The stub is the fixed foot of a small robot arm and lines the arm up with a lab stand. The datum is the plane where the stand's post meets a 22 mm square sleeve. On the post's side it needs a socket 24 x 25 mm and 28 mm deep, with the middle of its two 25 mm wide sides hollowed to a 27 mm circle. Two stand plates, 29 mm apart across the 25 mm width, reach 8 mm past the datum; each needs a 6.4 mm hole inside six 2.4 mm holes on a 17 mm circle, centred 10 mm from the datum on the post's side. On the other side the sleeve is 23.5 mm long. An M4 bolt crosses it 10 mm from the datum, parallel to the plates; its 7 mm head and 7 mm nut bear on the sleeve and are fitted from outside. A turning gearbox passes 24 mm from the datum. The sleeve carries the arm's load straight to the post. Five a year, for dry rooms.

Since the sleeve carries the load, the stub only has to hold its shape, and PLA printed solid will do. The body is 38 mm round, which leaves 19 - 15.7 = 3.3 mm outside the corners of the 22.2 mm sleeve opening. The extra 0.2 mm there is for adhesive, and a 0.6 mm chamfer leads the sleeve in.

Two flats, 29 mm apart, take the stand's plates. Between them and the socket the wall is 2 mm.

The bolt's head drops into a 10 mm round recess. The nut's recess is a 7.3 mm hexagon, so the nut can't turn while the bolt is tightened. Both reach the sleeve, so the bolt doesn't squeeze the plastic.

A third flat, 18 mm from the axis and 12 mm wide, is the face for the printer's bed. Lying on it, the stub has its socket walls along the layers. It is 51.5 mm long and ends 0.5 mm before the gearbox.

The model, in CadQuery:

```python
"""Base stub. Round stub with a square socket and two bolt circles for the stand.

The datum, where the post meets the sleeve, is at x = -68. The post comes from -x; the plates lie on the +z and -z sides.
"""

import math

import cadquery as cq

GLUE = 0.2
SLEEVE_AF = 22
STUB_D, STUB_X, STUB_FLAT, STUB_FLAT_END = 38, (-96, -44.5), 14.5, -60
STUB_BED = 18  # a narrow flat on the +y side, where the nut goes in, to print it lying down
SOCKET, SOCKET_SCALLOP_D, SOCKET_END = (24, 25), 27, -68
STUB_HOLES_X, STUB_PCD, STUB_HOLES_D, STUB_BOLT_X = -78, 17, (6.4, 2.4), -58

bolt_seat = SLEEVE_AF / 2
stub_length = STUB_X[1] - STUB_X[0]
socket_depth = SOCKET_END - STUB_X[0]
end = cq.Workplane("YZ", origin=(STUB_X[0], 0, 0))

stub = end.circle(STUB_D / 2).extrude(stub_length)
bed = (
    end.center((STUB_BED + STUB_D) / 2, 0)
    .rect(STUB_D - STUB_BED, 2 * STUB_FLAT)
    .extrude(stub_length)
)
socket = (
    end.circle(SOCKET_SCALLOP_D / 2)
    .extrude(socket_depth)
    .intersect(end.rect(STUB_D, SOCKET[1] - 8).extrude(socket_depth))
    .union(end.rect(*SOCKET).extrude(socket_depth))
)
flats = (
    end.pushPoints([(0, s * (STUB_FLAT + STUB_D) / 2) for s in (1, -1)])
    .rect(STUB_D, STUB_D - STUB_FLAT)
    .extrude(STUB_FLAT_END - STUB_X[0])
)
holes = cq.Workplane("XY", origin=(STUB_HOLES_X, 0, 0))
center_hole = holes.circle(STUB_HOLES_D[0] / 2).extrude(STUB_FLAT, both=True)
bolt_circle = (
    holes.polarArray(STUB_PCD / 2, 0, 360, 6)
    .circle(STUB_HOLES_D[1] / 2)
    .extrude(STUB_FLAT, both=True)
)
sleeve = (
    cq.Workplane("YZ", origin=(SOCKET_END, 0, 0))
    .rect(SLEEVE_AF + GLUE, SLEEVE_AF + GLUE)
    .extrude(STUB_X[1] - SOCKET_END)
)
stub = stub.cut(bed).cut(socket).cut(flats).cut(center_hole).cut(bolt_circle).cut(sleeve)

sleeve_mouth = stub.faces(">X").val().innerWires()[0]
stub = stub.newObject(sleeve_mouth.Edges()).chamfer(0.6)

bolt_head = cq.Workplane("XZ", origin=(STUB_BOLT_X, -bolt_seat, 0)).circle(10 / 2).extrude(10)
nut = (
    cq.Workplane("XZ", origin=(STUB_BOLT_X, bolt_seat, 0))
    .polygon(6, 7.3 / math.cos(math.radians(30)))
    .extrude(-10)
)

result = stub.cut(bolt_head).cut(nut)
```
